The top of a measuring machine's 60 mm square vertical ram needs a part that joins it to its two lifting ropes and to a drive bracket behind it; 150 a year, inside a closed tower. From the ram's axis, with y to the rear, the ram has M5 threads at ±22 mm both ways, the ropes end in M5 studs 10 mm apart, centred on the axis on a line turned 25° clockwise from x as seen from above, and lift 71 N together, and the bracket below has M5 threads at x = -8 and 20, y = 111, with its rear face at y = 126. A 20 mm buffer lands on top at x = -11, y = 103, the upper limit switch's 4 mm plunger lands on top at x = -11, y = 121, the lower buffer pushes the bracket up with 900 N at y = 121, two thin cables come down at x = 36, y = 73, and a counterweight passes at x = 55.

The bracket's screws lie 111 mm behind the ram's axis, so the cap is a lever as well as a lid. It is milled from 6061-T6, 12 mm thick.

The worst case is the lower buffer. At the ram's rear screws it bends the cap with 900 × 99 = 89 N·m; the two sunk holes there leave a section modulus of about 1,000 mm³, so that makes 89 MPa, well below the alloy's yield.

The outline follows the ram in front, then widens on the right to x = 51, which covers the bracket and leaves 4 mm to the counterweight.

All six screw heads are sunk 5.5 mm, because the upper buffer lands over one of the bracket's screws. Two M5 threads centred on the ram's axis take the ropes, so their pull does not tilt the ram. An 11 mm hole passes the cables.

The part in CadQuery (millimetres):

```python
"""Ram cap. Origin on the ram's axis."""

import math

import cadquery as cq

STAY_AT = (36, 252)
RAM = 60
RAM_Y = -48
RAM_PORT = 22
RAM_CAP_T = 12
RAM_POST_X = (-22, 51)
RAM_POST_Y = (48, 78)
RAM_POST_SCREW_X = (-8, 20)
WEIGHT_AT = (75, 113, 1655)
ROPE_PITCH = 10
ROPE_ANGLE = math.degrees(math.atan2(WEIGHT_AT[1] - RAM_Y, WEIGHT_AT[0]))  # x runs from the ram to the weight
THREADS = {5: (0.8, 5.5, 10)}


def both(size, middle=0):
    return (middle - size, middle + size)


def grid(first, second):
    return [(a, b) for a in first for b in second]


def less(spots, origin):
    """Spots, measured from another origin."""
    return [tuple(a - b for a, b in zip(spot, origin)) for spot in spots]


RAM_PORTS = grid(both(RAM_PORT), both(RAM_PORT))
RAM_POST_SCREWS = grid(RAM_POST_SCREW_X, [sum(RAM_POST_Y) / 2])
PROBE_LEAD_AT = (STAY_AT[0], 25)

back, right = RAM_POST_Y[1] - RAM_Y, RAM_POST_X[1]
cap = (
    cq.Workplane("XY")
    .polyline([(-RAM / 2, -RAM / 2), (RAM / 2, -RAM / 2), (RAM / 2, RAM / 2), (right, 55), (right, back), (-RAM / 2, back)])
    .close()
    .extrude(RAM_CAP_T)
)
cap = cap.edges("|Z").edges(cq.selectors.BoxSelector((RAM / 2 - 1, RAM / 2 - 1, -1), (right + 1, 56, RAM_CAP_T + 1))).fillet(12)
cap = cap.edges("|Z and (<Y or >Y)").fillet(2)
cap = (
    cap.faces(">Z")
    .workplane(origin=(0, 0, RAM_CAP_T))
    .pushPoints(RAM_PORTS + less(RAM_POST_SCREWS, (0, RAM_Y)))
    .cboreHole(THREADS[5][1], THREADS[5][2], 5.5)
    .pushPoints(less([PROBE_LEAD_AT], (0, RAM_Y)))
    .hole(11)
)
cap = (
    cap.faces(">Z")
    .workplane(origin=(0, 0, RAM_CAP_T))
    .transformed(rotate=(0, 0, ROPE_ANGLE))
    .pushPoints(grid([0], both(ROPE_PITCH / 2)))
    .hole(5)
)

result = cap
```
